Each jaw of a small wooden claw is a pair of identical plates, with a link swinging between them. Four of these parts join each pair.

Requirements:
- Hold the plates 3.8 mm apart, face to face, so that the 3 mm link has 0.4 mm on each side.
- Each plate is 3 mm thick and has a 5 x 3 mm mortise for the part, whose walls bow inward to 4.7 mm between the ends and 2.9 mm between the sides. One mortise lies across the plate, where it is 19 mm wide; the other three lie along it.
- When a jaw tip is knocked sideways with 12 N, the plates try to slide past each other. That puts about 46 N on each part, in the worst case across its thin direction.
- The builder pushes the jaw together by hand. Nothing is glued, and the ends should not stand proud of the plates.

With three jaws to a claw, the yearly need is 18,000.

The gap between the plates is the dimension that matters, so it is set by shoulders and not by how far a tenon is pushed in. The body is 3.8 mm high between its shoulders and 10 mm wide. That puts 2.5 mm of shoulder on each side of the tenon and fits easily within the 19 mm plate.

A tenon 5 mm wide and 3 mm long stands on each side and ends flush with the plate's outer face. Its tip is narrowed over the last 0.6 mm so that it finds the mortise. Further in, the tenon crushes the bowed walls, by 0.3 mm over its width and 0.1 mm over its thickness, and their grip holds the jaw together without glue.

Laser-cut 3 mm plywood suits the slot and needs no tooling. In a knock, the tenon's root sees 46 × 1.9/(5 × 3²/6) = 12 MPa, well below plywood's 45 MPa or so along the grain. The face grain must therefore run from tenon to tenon: cut the other way, the core ply, about 1 mm thick, would be left to carry the load at 46 × 1.9/(5 × 1²/6) = 105 MPa, and the tenon would break. The piece is the same both ways up, so the builder can't fit it wrongly.

The part in FreeCAD (millimetres):

```python
"""Jaw spacer."""

import FreeCAD as App
import Part
from FreeCAD import Vector

SHEET = 3
SIDE_PLAY = 0.4  # on each side of a link
LEAD = 0.6  # lead-in on the tenons
GAP = SHEET + 2 * SIDE_PLAY  # between the two plates of a jaw
SPACER_W, SPACER_TENON = 10, 5


def mirrored(half):
    """A closed outline from its right half, which is given from bottom to top."""
    points = [*half, *[(-x, y) for x, y in reversed(half) if x]]
    return Part.makePolygon([Vector(x, y, 0) for x, y in [*points, points[0]]])


def tenon(width, length=SHEET):
    """Stands on the origin along +y, with a lead-in at its end."""
    half = [(width / 2, 0), (width / 2, length - LEAD), (width / 2 - LEAD / 2, length)]
    return Part.Face(mirrored(half))


width = SPACER_W
gap = GAP
tenon_width = SPACER_TENON

piece = Part.makeBox(width, gap, SHEET, Vector(-width / 2, -gap / 2, 0))
upper = tenon(tenon_width).extrude(Vector(0, 0, SHEET))
upper.translate(Vector(0, gap / 2, 0))
lower = upper.rotated(Vector(0, 0, 0), Vector(0, 0, 1), 180)

result = piece.multiFuse([upper, lower]).removeSplitter()
Part.show(result)
```
